A small servo tilts a drone's pilot camera, and this piece joins the two.

- Datum: the camera's centre, on the tilt axis; x along the axis, y forward, z up.
- Servo horn: a flat face at x 31.5, toward the camera, with two M3 threads, 4 mm deep, at y ±6.
- Camera: 54 mm wide, 26 mm deep, 24 mm high, 55 g. The lens reaches y 20. Two M3 threads, 6 mm deep, enter its underside at x ±14.
- It tilts from 15 degrees up to 90 down, beneath a floor at z 32. Nothing may touch, or stand in front of the lens.
- The camera must stay centred on the axis, as the servo gives only 0.1 N m for long.
- It works in rain and spray.
- One for each drone, 1,000 a year.

The horn's face is upright and the camera's threads are underneath, so the piece is an angle: a leg on the horn and a shelf under the camera. I bend it from 1.5 mm 5052-H32 sheet, laser-cut with its holes, and anodise it against the spray.

The shelf's top lies 12 mm below the axis, which puts the middle of the 24 mm camera on the axis. The servo then has almost no weight to hold.

The leg's inner face is 3 mm from the camera's side. That takes the heads of two low M3 screws, 1.65 mm high. They go in before the camera does.

At 32 mm wide, the shelf reaches 16 mm forward and stops 4 mm behind the lens's front. Its lowest corner swings on a radius of 21 mm, so it clears the floor by 11 mm at any tilt. The shelf ends 8 mm past the far screw, with its corners rounded to 4 mm.

CAD program (CadQuery, mm):

```python
"""Camera cradle."""

import cadquery as cq

CLEAR = {3: 3.4, 4: 4.5, 5: 5.5, 6: 6.6}  # clearance holes
CAMERA_SIZE = (54, 26, 24)
CAMERA_SCREW_X = 14
HORN_X = 31.5
HORN_SCREW = 6
BRACKET_T = 1.5
BRACKET_W = 32


def angle_piece(x, z, to_x, to_z):
    """A sheet angle, BRACKET_W wide, with its outer corner at (x, z)."""
    i, k, t = (1 if to_x > x else -1), (1 if to_z > z else -1), BRACKET_T
    return (
        cq.Workplane("XZ")
        .polyline([(x, to_z), (x, z), (to_x, z), (to_x, z + k * t), (x + i * t, z + k * t), (x + i * t, to_z)])
        .close()
        .extrude(BRACKET_W / 2, both=True)
        .edges(cq.selectors.NearestToPointSelector((x, 0, z)))
        .fillet(2 * t)
        .edges(cq.selectors.NearestToPointSelector((x + i * t, 0, z + k * t)))
        .fillet(t)
        .edges()
        .filter(lambda e: abs(e.Length() - t) < 1e-6)
        .fillet(4)
    )


SHELF_Z, SHELF_END, LEG_END = -CAMERA_SIZE[2] / 2 - BRACKET_T, -22, 11


def make_camera_cradle():
    return (
        angle_piece(HORN_X, SHELF_Z, SHELF_END, LEG_END)
        .faces(">X")
        .workplane(origin=(HORN_X, 0, 0))
        .pushPoints([(HORN_SCREW, 0), (-HORN_SCREW, 0)])
        .hole(CLEAR[3])
        .faces("<Z")
        .workplane(origin=(0, 0, SHELF_Z))
        .pushPoints([(CAMERA_SCREW_X, 0), (-CAMERA_SCREW_X, 0)])
        .hole(CLEAR[3])
    )


result = make_camera_cradle()
```
